In a parallel gripper one finger is swung by a servo's crank and the other by this part, which must copy that motion in mirror image. From its own M3 pivot, with x toward the fingertips, the servo's crank turns about a parallel axis at (0, -24) and will be shaped to match whatever is chosen here. The finger hangs on an M3 pin 31 mm from the pivot, and the arm swings from -2° to 88° from x, toward +y. In the same plane a link turns about (18.5, -7) on an eye 7 mm in diameter, which the arm must miss when the jaws shut. If the other finger is free, all of the servo's 0.6 N m passes through this part. Play between the two loosens the grip. 2,000 a year.

Equal and opposite motion over a fixed distance of 24 mm asks for a 1:1 gear pair of 12 mm pitch radius. Arm and teeth are cut as one flat piece from 2 mm 6061-T6 and anodised.

Module 2 gives 12 teeth on the full circle. At the usual 20° pressure angle so few would be undercut; at 25° the limit is 2 / sin² 25° = 11.2, so 12 are sound. A swing of 90° uses only part of the circle, so five teeth are cut. The pair has 0.25 mm of backlash, which the servo takes up as it squeezes.

At 0.6 N m a tooth carries 0.6 / 0.012 = 50 N. Taken at the tip, 4.5 mm above a root 2.9 mm wide, that makes about 80 MPa, well below yield.

The arm is 8 mm wide with both bores reamed to 3.05 mm. A hollow 1.5 mm deep in its inner edge clears the neighbouring eye. Without it the two would overlap by about 1 mm at -2°.

The part in CadQuery (millimetres):

```python
"""Idle crank."""

import math
import cadquery as cq

SHEET = 2  # thickness
SIDES = (-1, 1)  # left, right
GRIP_X, GEAR_MODULE, GEAR_TEETH, PRESSURE_ANGLE, BACKLASH = 61.5, 2, 12, 25, 0.25  # teeth
CRANK_Y = GEAR_MODULE * GEAR_TEETH / 2
FOLLOWER_X = 80
FOLLOWER_Y = 5
CRANK_L = 31
CRANK_W = 8
PIVOT_BORE = 3.05  # reamed, where a link turns on an M3 pivot
CRANK_RELIEF, CRANK_RELIEF_R = 1.5, 6  # clears the follower's eye when the jaws shut
KNEE = (FOLLOWER_X - GRIP_X, FOLLOWER_Y - CRANK_Y)  # from this crank's pivot to that of the follower, the link beside it


def polar(r, angle):
    return r * math.cos(math.radians(angle)), r * math.sin(math.radians(angle))


def crank_blank(first_tooth, count):
    """An arm along x and a sector of involute teeth, counted clockwise from first_tooth."""
    pitch_r = GEAR_MODULE * GEAR_TEETH / 2
    base, tip, root = pitch_r * math.cos(math.radians(PRESSURE_ANGLE)), pitch_r + GEAR_MODULE, pitch_r - 1.25 * GEAR_MODULE
    involute = lambda r: math.degrees(math.tan(a := math.acos(base / r)) - a)
    half = lambda r: 90 / GEAR_TEETH - math.degrees(BACKLASH / 4 / pitch_r) + involute(pitch_r) - involute(r)
    radii = (base, (base + tip) / 2, tip)

    arm = cq.Workplane("XY").center(CRANK_L / 2, 0).slot2D(CRANK_L + CRANK_W, CRANK_W).extrude(SHEET)
    relief = (
        cq.Workplane("XY")
        .center(KNEE[0], CRANK_RELIEF - CRANK_W / 2 - CRANK_RELIEF_R)
        .circle(CRANK_RELIEF_R)
        .extrude(SHEET)
    )
    crank = cq.Workplane("XY").circle(root).extrude(SHEET).union(arm).cut(relief)

    for k in range(count):
        middle = first_tooth - k * 360 / GEAR_TEETH
        left, right = ([polar(r, middle + side * half(r)) for r in radii] for side in SIDES)
        tooth = (
            cq.Workplane("XY")
            .moveTo(*left[0])
            .threePointArc(left[1], left[2])
            .lineTo(*right[2])
            .threePointArc(right[1], right[0])
            .lineTo(*polar(root - 1, middle + half(base)))
            .lineTo(*polar(root - 1, middle - half(base)))
            .close()
            .extrude(SHEET)
        )
        crank = crank.union(tooth)
    return crank


result = (
    crank_blank(-75, 5)
    .faces(">Z")
    .workplane(origin=(0, 0, SHEET))
    .pushPoints([(0, 0), (CRANK_L, 0)])
    .hole(PIVOT_BORE)
)
```
